Please design the long horizontal member of the cabinet's frame. Two lie on the floor plate and two run along the top, and one part should serve all four places; that makes 240 a year. Measure from its middle. Hollow posts, 80 mm square, meet it centred at 473 mm to each side, and the posts' outer faces are at 513 mm. Cross members of the same height butt against its inner side. At the bottom, the M16 stems of the levelling feet come up through the floor plate, also at 473 mm, and rise as much as 72 mm above the plate when the feet are wound up. Sheet-metal jambs stand 515 mm from the middle at both ends. Take 2,000 N at mid-span for an upper member, and keep its sag under 0.3 mm, since the deck rests on this frame. It stands indoors.

The foot's stem settles the section. It rises 72 mm, so the tube must be hollow to at least that height: 80 x 80 x 5 box section leaves its upper wall at 75 mm and matches the posts. As a beam on supports 946 mm apart, it sags about 0.13 mm under 2,000 N at mid-span, with some 14 MPa of bending stress. Both are well inside what is asked.

I saw it from S235 tube, which welds readily, to 1,026 mm, so its ends finish flush with the posts' outer faces and clear the jambs by 2 mm. The only machining is two 18 mm holes in the lower wall, 473 mm from the middle, for the stems. I leave them in the upper rails too. There they open into the hollow posts below and let them vent during welding, and the shop has one part to saw and drill instead of two.

CAD program (FreeCAD, mm):

```python
"""Long rail."""

import FreeCAD as App
import Part
from FreeCAD import Vector

CLEAR = {2: 2.4, 3: 3.4, 4: 4.5, 5: 5.5, 6: 6.6, 8: 9, 10: 11, 12: 12.5, 16: 18}
TUBE = 80
TUBE_WALL = 5
TUBE_R = 10
POST_X = 473
POST_FACE = POST_X + TUBE / 2


def rounded_bar(size, radius):
    """Square bar along x, centred on the origin, with its long edges rounded."""
    length = 2 * POST_FACE
    bar = Part.makeBox(length, size, size, Vector(-POST_FACE, -size / 2, -size / 2))
    long_edges = [e for e in bar.Edges if abs(e.BoundBox.XLength - length) < 0.01]
    return bar.makeFillet(radius, long_edges)


def box_section():
    outer = rounded_bar(TUBE, TUBE_R)
    inner = rounded_bar(TUBE - 2 * TUBE_WALL, TUBE_R - TUBE_WALL)
    return outer.cut(inner)


rail = box_section()
# The drills run on into the hollow of the tube, so only the bottom wall is cut
for x in (-POST_X, POST_X):
    rail = rail.cut(Part.makeCylinder(CLEAR[16] / 2, 2 * TUBE_WALL, Vector(x, 0, -TUBE / 2)))

result = rail
Part.show(result)
```
